A robot's bumper has a drum round the body and a guard low in front. This part joins the two on the left, seen from the front, and passes over the axle housing.

Datum: floor under the body's middle; y rearward, z up, left is -x.
- Drum: outer radius 195; two M3 threads 45 degrees left of the front, z 139 and 168. Screw heads must lie flush.
- Guard: 2 mm band, outer face through (-132, -221), facing forward and inward at 45 degrees; M3 screws at z 75 and 114. The part lies behind it.
- Axle housing: front at y -183, top at z 112. The bumper moves 8 mm fore and aft and 7 sideways past it.
- Tyre: from x -196.5 outward.
- A 250 N kick, rearward, at (-205, -253, 85). The guard is a closed band, also held at the tail.
- Visible, unpainted, 60 a year.

Two faces at different angles and heights have to be joined round an obstacle, which one strip can do with two bends of 45 degrees. It is 3 mm stainless 304, laser-cut, bent, countersunk and tumbled.

Both turn the same way, 54 mm apart, and an ordinary V die for this sheet, 16 to 24 mm wide, presses them one after the other. That sets the middle part's place. 7 mm further out, the guard's screw holes would lie only 5 mm from the front bend, within the die's mouth, and be pulled out of round. A jog round them would take two opposite bends 10.6 mm apart, with only 4 mm flat between them, where the die finds no rest. Here the holes' edges are 13 mm from the bend and the leg's rear edge 16 mm, and half the widest die is 12 mm.

The middle part stands upright along x -124. Its lower edge passes 3 mm or more above the housing, and its front leg drops at y -192, 9 mm ahead of it. At full travel about 1 mm remains. The inner corner has a 6 mm radius, since the stress gathers there.

At that throat the strip is about 19 mm deep. The kick acts some 40 mm lower: 250 × 40 / 180 mm³ = 56 N/mm².

The kick also lands 81 mm to the side. Alone, a 3 mm strip would bend under that, so it relies on the closed guard to carry the moment to the tail. A kick test has to confirm it.

The part in build123d (millimetres):

```python
"""Left stay."""

import functools
import math
from build123d import *

AXLE_Y = -153
BASE_TOP = 112
DRUM_R = 195
ARM_AT, ARM_HOLES_Z = 45, (139, 168)
GUARD_T = 2
GUARD_FRONT = -252
GUARD_HOLE_X, GUARD_HOLE_Y, GUARD_HOLES_Z = 132, -221, (75, 114)
STAY_T, STAY_X, STAY_END, STAY_THROAT = 3, 124, 7, 6  # so far in, the front bend's die clears the guard's holes
HOUSING_W = 60
TRAVEL = 8
ARMS = [ARM_AT, -ARM_AT, 180 - ARM_AT, ARM_AT - 180]


def around(radius, angle, z=0):
    """A point at that many degrees from the front, toward +x."""
    return Vector(radius * math.sin(math.radians(angle)), -radius * math.cos(math.radians(angle)), z)


def radial(radius, angle, z=0):
    """The plane there that faces outward, with its y upright."""
    return Plane(around(radius, angle, z), around(1, angle + 90), around(1, angle))


def bent_line(corners, radii, aside=0.0):
    """The edges of a line through corners, each rounded by its radius, and shifted aside to its left."""
    corners = [Vector(p) for p in corners]
    ways = [(b - a).normalized() for a, b in zip(corners, corners[1:])]
    lefts = [Vector(-way.Y, way.X) * aside for way in ways]
    edges, last = [], corners[0] + lefts[0]
    for k, radius in enumerate(radii):
        reach = radius * math.tan(math.radians(ways[k].get_angle(ways[k + 1])) / 2)
        start, end = corners[k + 1] - ways[k] * reach + lefts[k], corners[k + 1] + ways[k + 1] * reach + lefts[k + 1]
        edges += [Edge.make_line(last, start)] if (start - last).length > 1e-4 else []
        edges.append(Edge.make_tangent_arc(start, ways[k], end))
        last = end
    return edges + ([Edge.make_line(last, corners[-1] + lefts[-1])] if (corners[-1] + lefts[-1] - last).length > 1e-4 else [])


def bent_section(corners, thickness, radii=None):
    """Bent sheet, seen along its bends: corners and radii are those of its middle; the usual inside radius is one thickness."""
    left, right = (bent_line(corners, radii or [1.5 * thickness] * (len(corners) - 2), side * thickness / 2) for side in (1, -1))
    return Face(Wire([*left, *right, Edge.make_line(left[0] @ 0, right[0] @ 0), Edge.make_line(left[-1] @ 1, right[-1] @ 1)]))


def facing(point, way):
    """The place at a point whose z runs that way."""
    return Plane(point, z_dir=way).location


CLEAR = {3: 3.4, 4: 4.5, 8: 9}
COVER_SINK = 6.8
CHEEK = Plane((GUARD_HOLE_X, GUARD_HOLE_Y, 0), (1, -1, 0), (-1, -1, 0))  # the guard's outer face where the right stay meets it
CHEEK_LEFT = Plane((-GUARD_HOLE_X, GUARD_HOLE_Y, 0), (1, 1, 0), (1, -1, 0))
STAY_HOLES = [radial(DRUM_R + STAY_T, angle, z).location for angle in ARMS[:2] for z in ARM_HOLES_Z]
CHEEK_HOLES = [facing(cheek.origin + Vector(0, 0, z), cheek.z_dir) for cheek in (CHEEK, CHEEK_LEFT) for z in GUARD_HOLES_Z]


def meet(point, way, other, other_way):
    """Where two lines in the plan cross."""
    return Axis(point, way).intersect(Axis(other, other_way))


@functools.cache
def make_right_stay():
    hole, along, foot = around(DRUM_R + STAY_T / 2, ARM_AT), around(1, ARM_AT + 90), CHEEK.offset(-GUARD_T - STAY_T / 2).origin
    knee, heel = meet(hole, along, (STAY_X, 0, 0), (0, 1, 0)), meet(foot, CHEEK.x_dir, (STAY_X, 0, 0), (0, 1, 0))
    top, under, low, foot_top = ARM_HOLES_Z[1] + STAY_END, ARM_HOLES_Z[0] - STAY_END + 1, GUARD_HOLES_Z[0] - STAY_END, GUARD_HOLES_Z[1] + STAY_END
    clear_y, clear_z = AXLE_Y - HOUSING_W / 2 - TRAVEL - 1, BASE_TOP + 3
    with BuildPart() as stay:
        extrude(Pos(0, 0, low) * bent_section([hole + along * (STAY_END - 1), knee, heel, foot + CHEEK.x_dir * STAY_END], STAY_T), amount=top - low, dir=(0, 0, 1))
        with BuildSketch(Plane.YZ.offset(STAY_X)):
            Polygon((knee.Y - 2, top), (clear_y - STAY_THROAT, under + 1), (GUARD_FRONT, under + 1), (GUARD_FRONT, top), align=None)
            Polygon((0, under), (knee.Y - 2, under), (clear_y, clear_z), (clear_y, low), (0, low), align=None)  # over the axle housing
        extrude(amount=STAY_X / 2, both=True, mode=Mode.SUBTRACT)
        with BuildSketch(Plane(heel, CHEEK.x_dir, CHEEK.x_dir.cross(Vector(0, 0, 1)))):  # down behind the guard, past the bend
            Polygon((2, under + 1), (7, foot_top), (30, foot_top), (30, under + 1), align=None)
        extrude(amount=40, both=True, mode=Mode.SUBTRACT)
        fillet(stay.edges().filter_by(Axis((0, 0, 0), around(1, ARM_AT))).sort_by(Axis.Y)[-2:], 3)
        fillet(stay.edges().filter_by(Axis.X).sort_by_distance((STAY_X, clear_y, clear_z))[0], STAY_THROAT)
        with Locations(*STAY_HOLES[:2]):
            CounterSinkHole(CLEAR[3] / 2, COVER_SINK / 2, depth=2 * STAY_T, counter_sink_angle=90)
        with Locations(*CHEEK_HOLES[:2]):
            Cylinder(CLEAR[3] / 2, 4 * STAY_T, mode=Mode.SUBTRACT)
    return stay.part


with BuildPart() as stay:
    add(make_right_stay())
    mirror(about=Plane.YZ, mode=Mode.REPLACE)

result = stay.part
```
